Work and a chuck plate are clamped to a small rotary table with nuts that slide in its slots. The slots are shallower than the standard ones, so ordinary nuts do not enter.

Depths are from the table's face.
- Slot: throat 8 mm wide down to 4.5 mm; below that 13 mm wide, with the floor at 9 mm. Open at the rim, cast iron.
- Screw: M6 x 12, its head seated 3.5 mm above the table's face.
- Pull: 5 kN from each screw.
- The clamped plate must lie on the table, not on the nut.
- The nut must not turn in the slot, and must slide by hand with some oil and fine chips present.

Each table is supplied with four, so 6,000 a year.

The slot leaves 4.5 mm for the head, so I make the head 4 mm high and 12.6 mm wide. That leaves room to slide over fine chips. The neck is 7.8 mm wide in the 8 mm throat and keeps the nut from turning.

The neck is 3.5 mm high. With the head pulled up against the lips it ends 1 mm below the table's face, so the clamped plate always seats on the table. Head and neck together give 7.5 mm of M6 thread. The screw's tip comes 8.5 mm below the face, level with the nut's underside and 0.5 mm clear of the floor, so the whole thread is used.

At 16 mm long, the shoulders bear on 2 × 2.3 × 16 = 74 mm² of iron. 5 kN gives 68 MPa, which the lips can take.

The section is milled on C45 bar, cut off and tapped, then blackened. C45 keeps the short thread sound under repeated tightening.

CAD program (CadQuery, mm):

```python
"""T-nut. The origin is in the plane of its shoulders."""

import cadquery as cq

SLOT_W = 8
SLOT_HEAD = 13
NUT_L, NUT_H, NUT_HEAD_H, NUT_PLAY = 16, 7.5, 4, 0.2

head = cq.Workplane("XY").rect(NUT_L, SLOT_HEAD - 2 * NUT_PLAY).extrude(-NUT_HEAD_H)
neck = cq.Workplane("XY").rect(NUT_L, SLOT_W - NUT_PLAY).extrude(NUT_H - NUT_HEAD_H)
bore = cq.Workplane("XY").circle(6 / 2).extrude(NUT_H, both=True)

result = head.union(neck).cut(bore)
```
